This gear runs between a sun and a fixed ring in the output stage of a planetary gearbox; three share the load. The sun has 18 teeth, left-hand, and the ring 108, right-hand: normal module 0.6, 20°, helix 15°. The pin's axis is 19.57 from the sun's.

The gear turns on a 12.025 pin through eighteen loose needles, 2.5 x 15, with 0.005 play. The carrier's cheeks are 17.8 apart. A hard washer, 20 across and 1.21 thick, goes at each side and must keep the needles in while the gear is handled.

At rated torque each mesh carries 639 N and the pin 1,280 N, and the helix tilts the gear with 4.8 N m. A sudden stop triples this. Speed on the pin is 1,030 rpm, at most 2,060. Our shop can't grind tooth flanks. Quantity: 9,000 a year.

The tooth count follows from the neighbours: (108 − 18) / 2 = 45, right-hand to suit the ring.

The flanks need a hard skin but cannot be ground afterwards. So the gear is 16MnCr5, hobbed to size and given only a thin case, which moves it little. The bore is the needles' outer race and is ground to 12.025 + 5 + 0.005 = 17.03.

Two washers leave 15.38 between them in the window. A face of 16 fits because each washer lies 0.4 deep in a 20.2 recess. That leaves 15.2 for the 15 needles and 0.09 beside each washer. The recesses also hold the washers centred over the needles, and grease keeps both in place until the pin is in, so the gear goes in as one pack.

The rim is 4.7 thick under the tooth roots and 3.1 at the recesses. Each tooth is 0.015 thin for running clearance.

The model, in FreeCAD:

```python
"""Planet."""

import math
import FreeCAD as App
import Part
from FreeCAD import Vector

EDGE = 0.3
PRESS = 0.025
MODULE, PRESSURE_ANGLE, HELIX = 0.6, 20, 15
ADDENDUM, DEDENDUM = MODULE, 1.25 * MODULE
THINNING = 0.015  # off each tooth; with the needles' play, and no end float in the sun, this leaves 6 arcmin of backlash at the carrier
PLANET_TEETH = 45
FACE = 16
OVERHANG = 0.5  # suns and rings are this much wider than their planets at each end
TRANSVERSE_MODULE = MODULE / math.cos(math.radians(HELIX))
PIN_D = 12
NEEDLE_D = 2.5
NEEDLE_PLAY = 0.005
RACE_D = PIN_D + PRESS
WASHER_D = 20
WASHER_PLAY = 0.2
WASHER_RECESS = 0.4  # each washer lies in a recess of its planet, and shuts the needles in


def half_section(teeth, face, bore, washer_d):
    """The face that a turned piece is revolved from."""
    half, floor = face / 2, face / 2 - WASHER_RECESS
    tip_r, bore_r, recess_r = tip_d(teeth) / 2, bore / 2, (washer_d + WASHER_PLAY) / 2
    outside = [(tip_r - EDGE, half), (tip_r, half - EDGE), (tip_r, -half + EDGE), (tip_r - EDGE, -half)]
    inside = [
        (recess_r, -half), (recess_r, -floor), (bore_r + 0.2, -floor), (bore_r, -floor + 0.2),
        (bore_r, floor - 0.2), (bore_r + 0.2, floor), (recess_r, floor), (recess_r, half),
    ]
    points = [Vector(r, 0, z) for r, z in outside + inside]
    return Part.Face(Part.makePolygon(points + points[:1]))


def lead(teeth):
    """The length in which a gear's helix goes once round."""
    return math.pi * TRANSVERSE_MODULE * teeth / math.tan(math.radians(HELIX))


def helical_teeth(teeth, width):
    """An involute outline, extruded along the helix. At the middle, +x has a gap of the gear."""
    pitch_r = TRANSVERSE_MODULE * teeth / 2
    pressure = math.atan(math.tan(math.radians(PRESSURE_ANGLE)) * TRANSVERSE_MODULE / MODULE)
    base_r = pitch_r * math.cos(pressure)
    root_r, tip_r = pitch_r - DEDENDUM, pitch_r + DEDENDUM
    thickness = math.pi * TRANSVERSE_MODULE / 2 - THINNING

    def flank(r, centre, side):
        roll = math.acos(base_r / r)
        angle = centre + side * (thickness / 2 / pitch_r + math.tan(pressure) - pressure - math.tan(roll) + roll)
        return Vector(r * math.cos(angle), r * math.sin(angle), 0)

    def spline(points):
        curve = Part.BSplineCurve()
        curve.interpolate(points)
        return curve.toShape()

    step = 2 * math.pi / teeth
    radii = [root_r + (tip_r - root_r) * share for share in (0, 0.15, 0.4, 0.7, 1)]
    edges = []
    for k in range(teeth):
        centre = step * (k + 0.5)
        rising, falling = [flank(r, centre, -1) for r in radii], [flank(r, centre, 1) for r in radii[::-1]]
        edges += [spline(rising), Part.makeLine(rising[-1], falling[0]), spline(falling)]
        edges.append(Part.makeLine(falling[-1], flank(root_r, centre + step, -1)))

    spine = Part.Wire([Part.makeLine(Vector(0, 0, 0), Vector(0, 0, width))])
    sweep = Part.BRepOffsetAPI.MakePipeShell(spine)
    sweep.setAuxiliarySpine(Part.makeHelix(lead(teeth), width, pitch_r), True, 0)
    sweep.add(Part.Wire(edges))
    sweep.build()
    sweep.makeSolid()
    twist = 360 * width / lead(teeth)
    middle = App.Placement(Vector(0, 0, -width / 2), App.Rotation(Vector(0, 0, 1), -twist / 2))
    return sweep.shape().transformed(middle.toMatrix())


def tip_d(teeth):
    return TRANSVERSE_MODULE * teeth + 2 * ADDENDUM


def planet(teeth, face, bore, washer_d):
    turned = half_section(teeth, face, bore, washer_d).revolve(Vector(0, 0, 0), Vector(0, 0, 1), 360)
    return turned.common(helical_teeth(teeth, face + 2 * OVERHANG)).removeSplitter()


PLANET = (PLANET_TEETH, FACE, RACE_D + 2 * NEEDLE_D + NEEDLE_PLAY, WASHER_D)

result = planet(*PLANET)
Part.show(result)
```
